Three swinging blades cut the grass under a robotic mower. This guard covers them from above and all round, and moves up and down with their motor.

Datum: the flat underside of the motor's cup, on the blade axis, distances downward.
- Blades sweep a 160 mm circle at 22.5 mm; their screw heads reach 25.3.
- A 16 mm hub turns in the middle; its flange begins at 7.5.
- Four collars, 8 mm across and 2.5 long, stand on a 33 mm circle. A steel ring, 56 mm outside and 23 inside, is screwed against them and holds the guard.
- Beyond radius 22 a rubber lip 1 mm thick lies in a 0.8 mm rebate and must be pressed tight.
- Fixed walls stand 89.5 mm from the axis.
- Grass must reach the blades from the front, but no 12 mm test finger.
- A lost blade hits with about 0.5 J.
- Wet clippings, stones, hose jets. Yearly need: 30,000.

It has to take knocks without splintering, so I choose PP, which is tough and doesn't soak up water, injection moulded with a 2.5 mm wall.

The rim is 176 mm across and ends 26.5 mm down, 4 mm below the blades and just below their screw heads. Inside, the blade tips have 5.4 mm of air. Thirteen slots across the front, 8 mm wide at the bottom and about 9 mm high, let the grass stand up to the blades and stop the test finger.

PP creeps under a screw. The four collars therefore pass through 8.2 mm holes, and the ring stands on them; the guard fills the 2.5 mm between and presses the rubber lip into its rebate without carrying the screws' force.

Round the hub a neck reaches down 5.5 mm with a 1 mm gap, ending 2 mm above the flange. Clippings would have to turn a corner to reach the shaft. The slots open at the rim, so no slides are needed.

The slots' upper corners and the inside corner where the dish turns down into the rim are rounded to 1 mm. With no radius at all, a stone or a lost blade could start a crack there even in PP.

CAD program (CadQuery, mm):

```python
"""Blade shield. The origin is on the lawn under the blade axis, z up, at the middle cutting height; the cup's underside is at z = 57.5. The front is toward -y."""

import math
import cadquery as cq

SKIN = 2.5  # wall
CORNER_R = 1  # inside corners where a knock could start a crack
DRAFT = math.tan(math.radians(1))
BLADE_Z = 35
HUB_D = 16
SHIELD_R, SHIELD_Z = 88, BLADE_Z - 4  # its rim hangs below the blades
COMB_SLOTS, COMB_W, COMB_STEP, COMB_Z = 13, 8, 8.5, BLADE_Z + 5  # lets grass in at the front, and no finger
CUP_COLLAR = 8
CUP_Z = 57.5
CUTTER_MOTOR = (42, 58, 18, 33)


def turned(*profile):
    """A solid of revolution about z through the points (r, z)."""
    return cq.Workplane("XZ").polyline(profile).close().revolve(360, (0, 0, 0), (0, 1, 0))


def ring_of(solid, count, start=0.0, step=None):
    return [solid.rotate((0, 0, 0), (0, 0, 1), start + i * (step or 360 / count)) for i in range(count)]


def comb():
    """The slots in the front of the shield's rim, narrowing upward to rounded corners."""
    foot, low = SHIELD_Z - 1, COMB_W / 2
    high = low - (COMB_Z - foot) * 3 * DRAFT
    slot = (
        cq.Workplane("YZ", origin=(SHIELD_R - 6, 0, 0))
        .polyline([(-low, foot), (low, foot), (high, COMB_Z), (-high, COMB_Z)])
        .close()
        .extrude(8)
        .edges("|X and >Z")
        .fillet(CORNER_R)
    )
    return ring_of(slot, COMB_SLOTS, -90 - COMB_STEP * (COMB_SLOTS - 1) / 2, COMB_STEP)


def make_shield():
    """Dished guard over and round the blades; its neck and the hub form a labyrinth."""
    z, neck, edge = CUP_Z - SKIN, HUB_D / 2 + 1, SHIELD_Z
    shield = turned((neck, CUP_Z), (42, CUP_Z), (SHIELD_R - 8, CUP_Z - 7), (SHIELD_R - 0.25, CUP_Z - 13), (SHIELD_R, edge), (SHIELD_R - SKIN, edge), (SHIELD_R - SKIN - 0.3, z - 11.7),
                    (SHIELD_R - 9, z - 7), (41.8, z), (neck + 2, z), (neck + 1.9, z - 3), (neck + 0.1, z - 3))
    shield = shield.edges(cq.selectors.BoxSelector((-1, -1, z - 11.8), (1, 1, z - 11.6))).fillet(CORNER_R)  # inside, where the dish turns down into the rim
    for slot in comb():
        shield = shield.cut(slot)
    screws = (
        cq.Workplane("XY", origin=(0, 0, CUP_Z))
        .polarArray(CUTTER_MOTOR[3] / 2, 45, 360, 4)
        .circle(CUP_COLLAR / 2 + 0.1)
        .extrude(SKIN + 0.1, both=True)
    )
    return shield.cut(screws)


result = make_shield()
```
